A welding torch is held out in front of a robot's tool plate, and this piece bridges the distance.

- It runs from the tool plate's face, at 0, to the back of the torch clamp, at 255 mm.
- At both ends the neighbour is held by two M6 screws on a 22 mm circle, at 45 and 225 degrees. Two 5 mm dowels on the same circle, at 135 and 315 degrees, stand 6 mm out of this piece.
- Hose drag and quick moves put up to 50 N sideways on the clamp end. It should give less than 0.1 mm.
- The torch must come back to the same place after a refit.
- Heat and spatter from the arc; every gram counts against the robot's load.
- 1,500 a year.

Stiffness decides the section. With 50 N at the end of 255 mm, a 30 mm square bar of aluminium bends by 0.06 mm. A 20 mm bar would give 0.3 mm, three times what is allowed.

I saw it from 6061-T6 square bar, which weighs about 0.6 kg at this length; steel would weigh nearly three times as much. The sides need no machining.

All the work is in the two ends. Each is milled flat and square to length, since on a rough sawn face the torch would sit askew. Then it gets two M6 threads, 17 mm deep, and two 5 mm holes reamed 6 mm deep, into which the dowels are pressed. The screws only clamp; the dowels bring the torch back to its place. On the 22 mm circle every thread keeps about 4 mm of metal to the sides.

The surface stays bare, since aluminium doesn't rust.

The model, in FreeCAD:

```python
"""Torch bar, drawn where it sits on the robot, with x forward from the wrist centre.
The tool plate's face, the brief's 0, lies at x = 137, and the bar's axis at y = 0, z = 148.
At both ends the angles count from +y toward +z."""

import math
import FreeCAD as App
import Part
from FreeCAD import Vector

FLANGE_L = 85
PITCH = {3: 0.5, 4: 0.7, 5: 0.8, 6: 1, 8: 1.25, 10: 1.5, 12: 1.75, 16: 2}
DRILL_POINT, JIG_DRILL_POINT = 140, 118


def polar(radius, angle, about=(0, 0)):
    return about[0] + radius * math.cos(math.radians(angle)), about[1] + radius * math.sin(math.radians(angle))


def circle_of(count, d, first=0, about=(0, 0)):
    return [polar(d / 2, first + 360 * k / count, about) for k in range(count)]


def drill_tip(d, angle=DRILL_POINT):
    return d / 2 / math.tan(math.radians(angle / 2))


def drilled(start, way, d, depth, pilot_d, pilot_depth, tip=DRILL_POINT):
    """A hole from start along way, with the deeper pilot drill that starts it."""
    hole = Part.makeCylinder(d / 2, depth, start, way)
    pilot = Part.makeCylinder(pilot_d / 2, pilot_depth, start, way)
    point = Part.makeCone(pilot_d / 2, 0, drill_tip(pilot_d, tip), start + way * pilot_depth, way)
    return [hole, pilot, point]


def tapped(start, way, d, depth):
    pitch = PITCH[d]
    return drilled(start, way, d, depth, round(d - pitch + 0.01, 1), depth + 2.5 * pitch)


def reamed(start, way, d, depth):
    return drilled(start, way, d, depth, d - 0.2, depth + 0.5, JIG_DRILL_POINT)


ADAPTER_T = 10
MOUNT_T = 22
DOWEL_D, DOWEL_L = 5, 12
TOOL_PLATE_X = FLANGE_L + ADAPTER_T + MOUNT_T
TOOL_PLATE_T = 20
BAR_Z = 148
BAR_SIDE = 30
CLAMP_X = 392
BAR_POINTS, BAR_PINS = (circle_of(2, 22, first, (0, BAR_Z)) for first in (45, 135))
BAR_X = TOOL_PLATE_X + TOOL_PLATE_T

part = Part.makeBox(CLAMP_X - BAR_X, BAR_SIDE, BAR_SIDE, Vector(BAR_X, -BAR_SIDE / 2, BAR_Z - BAR_SIDE / 2))

tools = []
for x, way in ((BAR_X, Vector(1, 0, 0)), (CLAMP_X, Vector(-1, 0, 0))):
    for y, z in BAR_POINTS:
        tools += tapped(Vector(x, y, z), way, 6, 17)
    for y, z in BAR_PINS:
        tools += reamed(Vector(x, y, z), way, DOWEL_D, DOWEL_L / 2)

result = part.cut(tools).removeSplitter()
Part.show(result)
```
